- Carries the inner magnets of a magnetic coupling and passes their torque, up to 0.5 N m, to a shaft.
- Datum: the hub's front face, which rests against a shoulder on the shaft.
- Shaft stem 4.96 mm; a slotted spring pin, 2 x 10 mm, crosses it 3 mm from the datum.
- Six magnets with flat backs 3.75 mm from the axis, 60 degrees apart, polarity alternating. They are 20 mm long, from 6 to 26, and reach a radius of 5.87. They must not be glued.
- A sleeve of 11.8 mm bore closes over everything; its end wall is at 26.2.
- Sealed in after assembly, so it never meets the vacuum, but it is baked at 250 °C.
- Quantity: 300 a year.

Magnets of alternating polarity need a magnetic path behind them, and with no glue they must hold themselves on. Ferritic stainless 430 does both jobs.

The blank is turned, and a hexagon 7.5 mm across flats is milled over 20 mm. It is open at the rear, so the cutter runs out freely. The flats turn the magnets' torque into a push on the hub, which magnetic pull alone couldn't carry reliably.

The front 6 mm stays round, 11.5 mm across. This boss clears the sleeve by 0.15 mm, stops the magnets at the front and gives the cross pin full support. The pin is 10 mm long and stays below the surface. At 0.5 N m it carries 500 / 4.96 = 100 N at each side of the stem, little for a 2 mm spring pin.

A chamfer of 0.4 mm eases the bore on to the stem.

The model, in build123d:

```python
"""Inner hub."""

from build123d import *

EDGE = 0.4
STEM_D = 5
PIN_D = 2
POLES, MAGNET_Z, MAGNET_L = 6, 47, 20
BOSS_D, BOSS_L, HEX_AF = 11.5, 6, 7.5
HUB_Z = MAGNET_Z - BOSS_L
PIN_Z = HUB_Z + BOSS_L / 2
UP = (Align.CENTER, Align.CENTER, Align.MIN)


def disc(d, start, end, mode=Mode.ADD):
    with Locations((0, 0, start)):
        Cylinder(d / 2, end - start, align=UP, mode=mode)


def rims(builder, *circles):
    """The round edges at each (diameter, height)."""
    return [e for e in builder.edges().filter_by(GeomType.CIRCLE) for d, z in circles
            if abs(2 * e.radius - d) < 1e-3 and (e.arc_center - Vector(0, 0, z)).length < 1e-3]


def radial(angle, r, z):
    """A place on a round face, its z pointing outward and its x toward the hub's front face."""
    return Rot(Z=angle) * Pos(r, 0, z) * Rot(Y=90)


with BuildPart() as hub:
    disc(BOSS_D, 0, BOSS_L)
    with BuildSketch(Plane.XY.offset(BOSS_L)):
        RegularPolygon(HEX_AF / 2, POLES, major_radius=False, rotation=180 / POLES)
    extrude(amount=MAGNET_L)
    Hole(STEM_D / 2)
    chamfer(rims(hub, (BOSS_D, 0), (STEM_D, 0)), EDGE)
    with Locations(radial(0, 0, PIN_Z - HUB_Z)):
        Hole(PIN_D / 2)

result = hub.part
```
